One wall of a folding ball hopper: it stands in use, leaning out 8.5°, and folds inward for travel. Measure from the lower hinge axis, up the wall and outward.
- Lower hinge: fixed knuckles 55 to 72 mm either side of the middle; 3 mm coiled pins reach in to 32.
- The wall's inner face lies 8 mm outside this axis.
- Below the axis the body offers a bearing face, down to 20 mm, and a 16 mm wide catch edge at 20 mm, 1.4 inside the axis.
- Upper hinge: 155 mm up, in the inner face. The next panel's knuckles take 53 to 75 mm; its pins reach from 57 to 97. A leaf on it needs a ridge to click over. Its stops bear on this wall's outer face: up to 31 mm from the middle they reach 13 mm below the hinge, and at its knuckles 9 mm.
- A full hopper pushes outward with up to 2.5 N m about the lower hinge.
- It stands and releases by hand.
- Neighbouring walls: they lean out 10°, with inner faces 119 mm from the middle at the height of the lower hinge and 145 at the upper. Their edges end 24 mm or more inside this wall's inner face.
- Sun and dew. 4,000 a year.

A wide, light wall must be stiff but cool quickly in the mould. I use glass-filled polypropylene, in a UV-stabilised grade because the plain one turns brittle in the sun, and groove it from both faces by turns. The wall is only 1.7 mm, folded into a section 5 mm deep, and the grooves run upright, across the hinges, where the balls bend it. They stop 9 mm below the top edge, to leave a seat for the next panel's stops. Left solid, this edge would be a bar of 9 x 5 mm, which takes over six times as long to cool as the 1.7 mm wall. So I pocket it 3.3 mm deep between 1.7 mm ribs: from the inner face behind the stops, whose seat stays whole, and from the outer face at this wall's upper knuckles, where the pockets run on into the knuckles' roots.

The hinge can't hold the outward push, so the panel reaches 20 mm below it as a heel. With 2.5 N m, the heel's end presses on the body with about 2.5 / 0.02 = 125 N. A sprung hook, 16 mm wide and 1.3 thick, points inward from the same edge and snaps behind the catch.

The lower knuckles stand 8 mm in from the face, bored 3.0 mm so that the coiled pins brake the wall. The upper ones are bored 2.9, which holds their pins fast. Between these, a rounded cam with a 0.65 mm ridge meets the next panel's leaf.

CAD program (build123d, mm):

```python
"""Lower rear panel. x runs along the hinges, y up the wall from the lower hinge axis, and z outward from the wall's inner face, so that this axis lies at z = -8."""

from math import cos, radians, sin
from build123d import *

DRAFT = 1
PANEL_T, PANEL_WALL, GROOVE_PITCH, GROOVE_W = 5, 1.7, 12.2, (3.6, 6.8)  # grooves outside and inside
KNUCKLE_R = 4.5
EDGE = 5
KNUCKLE_GAP = 0.3
PIN_TIGHT, PIN_SNUG = 2.9, 3  # a coiled pin is fast in the first bore, and brakes the panel in the second
END_LENGTH = 155
END_HEEL = 20
REAR_SET = 8
END_LOW_KNUCKLES, END_TOP_KNUCKLES = (38, 55, 72), (53, 75, 97)
HOOK_HALF, HOOK_T, HOOK_L, HOOK_BARB, HOOK_CATCH = 8, 1.3, 9.4, 0.5, 0.8  # snaps a lower wall upright
LEAF_HALF = 8
LEAF_LIFT = 0.65
SEAT_Y, SEAT_PITCH = END_LENGTH - 14, 9.5  # the grooves stop there, below the seat of the next panel's stops; pitch of the ribs in that edge
LOWER_END = [(95, -END_HEEL), (122, 9), (122, 126), (98, END_LENGTH - EDGE)]
LOWER_REAR = LOWER_END[:2] + [(122, 96), (128, 104), (128, 144), (122, END_LENGTH - EDGE)]


def polar(r, angle):
    return r * cos(radians(angle)), r * sin(radians(angle))


def rect(x0, y0, x1, y1):
    return [(x0, y0), (x1, y0), (x1, y1), (x0, y1)]


def both_sides(half):
    """An outline that is symmetric about x = 0, from its right half."""
    return half + [(-x, y) for x, y in reversed(half)]


def winding(points):
    return 1 if sum(a[0] * b[1] - b[0] * a[1] for a, b in zip(points, points[1:] + points[:1])) > 0 else -1


def grown(points, by):
    """An outline with all its edges moved outward."""
    turn, out = winding(points), []
    for a, b, c in zip(points[-1:] + points[:-1], points, points[1:] + points[:1]):
        m, n = (Vector(q[1] - p[1], p[0] - q[0]).normalized() * turn for p, q in ((a, b), (b, c)))
        move = (m + n) * (by / (1 + m.dot(n)))
        out.append((b[0] + move.X, b[1] + move.Y))
    return out


def span(points, x):
    """Lowest and highest point of an outline at x."""
    cuts = [a[1] + (b[1] - a[1]) * (x - a[0]) / (b[0] - a[0]) for a, b in zip(points, points[1:] + points[:1]) if (a[0] < x) != (b[0] < x)]
    return (min(cuts), max(cuts)) if cuts else (1, 0)


def level(z):
    return Plane.XY.offset(z)


def across(x):
    """The plane at x, with coordinates y and z; it faces +x."""
    return Plane.YZ.offset(x)


def shape_of(points, r=0):
    """A sketch of an outline; r rounds all corners, or each by its own radius."""
    with BuildSketch() as sketch:
        Polygon(*points[::winding(points)], align=None)
        for corner, radius in zip(points, r if isinstance(r, (list, tuple)) else [r] * len(points)):
            if radius:
                fillet(sketch.vertices().sort_by_distance((*corner, 0))[0], radius)
    return sketch.sketch


def prism(plane, points, depth, draft=0, r=0):
    """An outline extruded from a plane, narrowing by its draft."""
    with BuildPart() as part:
        extrude(shape_of(points, r), amount=abs(depth), taper=draft)
    return plane * (part.part if depth > 0 else part.part.mirror(Plane.XY))


def knuckle_spans(knuckles, fixed):
    a, b = knuckles[1:] if fixed else (knuckles[0], knuckles[1] - KNUCKLE_GAP)
    return [(a, b), (-b, -a)]


def grooves(points, limits):
    """Upright grooves, outside and inside by turns, that fold a thin wall into a deep section. A limit is (from x, to x, lowest y, highest y), on both sides."""
    inner, cuts = grown(points, -2.4), []
    for k in range(-21, 22):
        x, half = k * GROOVE_PITCH / 2, GROOVE_W[k % 2] / 2
        ends = [span(inner, x + s * half) for s in (1, -1)] + [(low, high) for a, b, low, high in limits if a - half < abs(x) < b + half]
        low, high = max(e[0] for e in ends), min(e[1] for e in ends)
        if high - low > 20:
            face, way = (0, 1) if k % 2 else (PANEL_T, -1)
            cuts.append(prism(level(face), rect(x - half, low, x + half, high), way * (PANEL_T - PANEL_WALL), 8))
    return cuts


def edge_knuckles(knuckles, y, fixed, heel=None):
    """Knuckles on the edge of a panel, about a line in its inner face: fixed ones on top, moving ones below. A heel stops a knuckle right beside its pin."""
    way = -1 if fixed else 1
    with BuildPart() as part:
        for a, b in knuckle_spans(knuckles, fixed):
            with BuildSketch(across(a)):
                with Locations((y, 0)):
                    Circle(KNUCKLE_R)
                add(shape_of(rect(y, 0, y + way * (EDGE + 1.5), PANEL_T)))
                if heel:
                    add([shape_of(heel), shape_of([(-KNUCKLE_R, 0), (EDGE, 0), (0, PANEL_T + 1), (-KNUCKLE_R - 0.1, PANEL_T + 1)])])
                with Locations((y, 0)):
                    Circle((PIN_TIGHT if fixed else PIN_SNUG) / 2, mode=Mode.SUBTRACT)
            extrude(amount=b - a)
    return part.part


def ribbed_panel(points, limits, r=5):
    with BuildPart() as part:
        extrude(shape_of(points, r), amount=PANEL_T, taper=3)
        add(grooves(points, limits), mode=Mode.SUBTRACT)
    return part.part


def tongue(half, section):
    return prism(across(-half), section, 2 * half)


def hook_taper(y, z):
    """The wedge that a hook's two sides lie on, where the mould's halves shut."""
    return prism(level(z + 10), rect(-HOOK_HALF - 0.55, y - 5, HOOK_HALF + 0.55, y + 5), -24, 3.5)


def hook(y, z):
    """A snap hook on a wall's lowest edge, which points inward."""
    crest = z - HOOK_L - HOOK_CATCH
    return tongue(HOOK_HALF, [(y + 0.1, z + 0.5), (y, z - HOOK_L), (y - HOOK_BARB, crest), (y + 0.1, crest - 1.2), (y + HOOK_T - 0.1, crest - 1.2), (y + HOOK_T + 0.2, z + 0.5)]) & hook_taper(y, z)


def leaf_cam(y, kink):
    """The middle knuckle on top of a lower panel, with the ridge that the upper panel's leaf clicks over."""
    crest = KNUCKLE_R + LEAF_LIFT
    with BuildPart() as part:
        with BuildSketch(across(0.5 - LEAF_HALF)):
            with Locations(Pos(y, 0) * Rot(0, 0, kink)):
                Circle(KNUCKLE_R)
                add(shape_of([(0, 0), polar(KNUCKLE_R - 0.1, 44), polar(crest, 68), polar(crest, 75), polar(KNUCKLE_R - 0.1, 83)]))
            add(shape_of([(y, 0), (y, KNUCKLE_R - 0.3), (y - EDGE - 1.5, KNUCKLE_R - 0.3), (y - EDGE - 1.5, 0)]))
        extrude(amount=2 * LEAF_HALF - 1)
        add(prism(level(-KNUCKLE_R), rect(2.5 - LEAF_HALF, y - 2.4, LEAF_HALF - 2.5, y + 2.4), KNUCKLE_R + 2, 3), mode=Mode.SUBTRACT)
    return part.part


def back_knuckles(offset):
    """Knuckles that stand behind an end panel, offset from its inner face."""
    with BuildPart() as part:
        for a, b in knuckle_spans(END_LOW_KNUCKLES, False):
            with BuildSketch(across(a)):
                with BuildLine():
                    Polyline((-KNUCKLE_R, -offset), (-KNUCKLE_R - 0.15, 1.5), (KNUCKLE_R + 0.15, 1.5), (KNUCKLE_R, -offset))
                    ThreePointArc((KNUCKLE_R, -offset), (0, -offset - KNUCKLE_R), (-KNUCKLE_R, -offset))
                make_face()
                with Locations((0, -offset)):
                    Circle(PIN_SNUG / 2, mode=Mode.SUBTRACT)
            extrude(amount=b - a)
    return part.part


def knuckle_pockets(offset):
    return [prism(level(PANEL_T), rect(a + 2, -2.4, b - 2, 2.4), 3 - offset - PANEL_T, DRAFT) for a, b in knuckle_spans(END_LOW_KNUCKLES, False)]


def seat_pockets():
    """Pockets in the top edge: from the inner face behind the next panel's stops, and from the outer face into the roots of the upper knuckles."""
    cuts = []
    for k in range(10):
        a, b = k * SEAT_PITCH + PANEL_WALL / 2, (k + 1) * SEAT_PITCH - PANEL_WALL / 2
        behind_stops = k * SEAT_PITCH < END_TOP_KNUCKLES[1]
        face, way, high = (0, 1, END_LENGTH - EDGE - PANEL_WALL) if behind_stops else (PANEL_T, -1, END_LENGTH - 3)
        cuts += [prism(level(face), rect(s * a, SEAT_Y + PANEL_WALL, s * b, high), way * (PANEL_T - PANEL_WALL), DRAFT) for s in (1, -1)]
    return cuts


with BuildPart() as part:
    add(ribbed_panel(both_sides(LOWER_REAR), [(0, 95, -END_HEEL + 4, SEAT_Y), (END_LOW_KNUCKLES[0], END_LOW_KNUCKLES[1], 7, END_LENGTH)]))
    add(back_knuckles(REAR_SET))
    add(knuckle_pockets(REAR_SET), mode=Mode.SUBTRACT)
    add([prism(level(PANEL_T), rect(s * END_LOW_KNUCKLES[0], 2.5 - END_HEEL, s * END_LOW_KNUCKLES[1], -KNUCKLE_R - 1), -2, 8) for s in (1, -1)], mode=Mode.SUBTRACT)
    add([hook(-END_HEEL, 0), leaf_cam(END_LENGTH, 0)])
    add(edge_knuckles(END_TOP_KNUCKLES, END_LENGTH, True))
    add(seat_pockets(), mode=Mode.SUBTRACT)

result = part.part
```
